- Carries a 1.2 kg servo motor under a slide and moves with it, so that a drive belt can be fitted and tensioned.
- Datum: motor axis in its running place.
- Motor: 60 square flange, 11 thick, with a 50 pilot 3 long and four 5.5 holes on a 70 circle. Its pulley is 42 across the flanges and goes on before the plate.
- Belt housing: a nest 62.5 wide guides the plate. Its floor is 35 below the axis, and the first obstacle above is 42.5 up. The wall behind is 5 thick, with upright 4.5 slots 27 out, 15 above and below the axis.
- Up to 9 mm is free between motor flange and wall.
- Travel: 8 up to fit the belt, 1 down to tension it. An M4 screw through the nest's floor, below the axis and 3.75 from the wall, draws the plate down.
- Belt pull 100 N at peak, plus tension. Clamped from the wall's far side.
- 1,200 a year.

Sliding in the nest and clamping flat against the wall are this plate's two tasks, so it is a plain rectangle milled from 6061. Width is 62.3, which leaves 0.2 play and keeps the motor from tilting as it is drawn down. Height is 67: half of that plus the travel leaves 0.5 below and 1 above.

At 7.5 thick, it gives the M5 motor screws 7 mm of thread and still has 1.75 on each side of the M4 jack thread that enters its lower edge. That thread is 8.5 long and ends in the pilot bore.

The 50 bore goes right through, centres the motor and lets the pulley pass. Motor face, bore, outline and the eight threads beside the bore are cut in one clamping, so the shaft stands square to the plate. The jack thread is cut from the lower edge in another. Four M4 threads at 27 out and 15 up or down take the clamp screws from behind the wall.

The part in FreeCAD (millimetres):

```python
"""Motor plate.

The motor's axis runs along x at y = 0, z = -39.5, and z points up. The motor's flange bears on the face at x = 388.5, and the face at x = 396 lies against the wall.
"""

import math
import FreeCAD as App
import Part
from FreeCAD import Vector

SCREW_Z, BELT_CENTRES = 35.5, 75
MOTOR_Z = SCREW_Z - BELT_CENTRES
LEAD_IN = 0.5
BASE_L = 385
PLATE_T = 11
PLATE_X1 = BASE_L + PLATE_T
NEST_W = 62.5
NEST_DEPTH = 3.5
MOTOR_X = BASE_L + NEST_DEPTH
MOTOR_PILOT = 50
MOTOR_PCD = 70
MOTOR_BOLT = MOTOR_PCD / 2 * math.cos(math.radians(45))
MOTOR_PLATE_H, MOTOR_PLATE_R, MOTOR_PLATE_PLAY = 67, 5, 0.2
MOTOR_PLATE_W, MOTOR_PLATE_T, MOTOR_PLATE_Z0 = NEST_W - MOTOR_PLATE_PLAY, PLATE_X1 - MOTOR_X, MOTOR_Z - MOTOR_PLATE_H / 2
CLAMP_SCREW = (27, 15)
JACK_X = MOTOR_X + MOTOR_PLATE_T / 2
SIDES = (-1, 1)
MOTOR_HOLES = [(s * MOTOR_BOLT, u * MOTOR_BOLT) for s in SIDES for u in SIDES]
CLAMP_HOLES = [(s * CLAMP_SCREW[0], u * CLAMP_SCREW[1]) for s in SIDES for u in SIDES]
UP = Vector(0, 0, 1)
REAR = Vector(1, 0, 0)


def through_reamed(d, length):
    """A through hole along x from x = 0 with a lead-in at both ends."""
    r = d / 2
    profile = [(0, 0), (0, r + LEAD_IN), (LEAD_IN, r), (length - LEAD_IN, r), (length, r + LEAD_IN), (length, 0), (0, 0)]
    face = Part.Face(Part.makePolygon([Vector(x, 0, z) for x, z in profile]))
    return face.revolve(Vector(0, 0, 0), REAR, 360)


plate = Part.makeBox(MOTOR_PLATE_T, MOTOR_PLATE_W, MOTOR_PLATE_H, Vector(MOTOR_X, -MOTOR_PLATE_W / 2, MOTOR_PLATE_Z0))
corners = [e for e in plate.Edges if abs(e.BoundBox.XLength - MOTOR_PLATE_T) < 0.01]
plate = plate.makeFillet(MOTOR_PLATE_R, corners)

plate = plate.cut(through_reamed(MOTOR_PILOT, MOTOR_PLATE_T).translated(Vector(MOTOR_X, 0, MOTOR_Z)))
for d, points in ((5, MOTOR_HOLES), (4, CLAMP_HOLES)):
    for y, z in points:
        plate = plate.cut(Part.makeCylinder(d / 2, MOTOR_PLATE_T, Vector(MOTOR_X, y, MOTOR_Z + z), REAR))
plate = plate.cut(Part.makeCylinder(4 / 2, MOTOR_PLATE_H / 2, Vector(JACK_X, 0, MOTOR_PLATE_Z0), UP))

result = plate
Part.show(result)
```
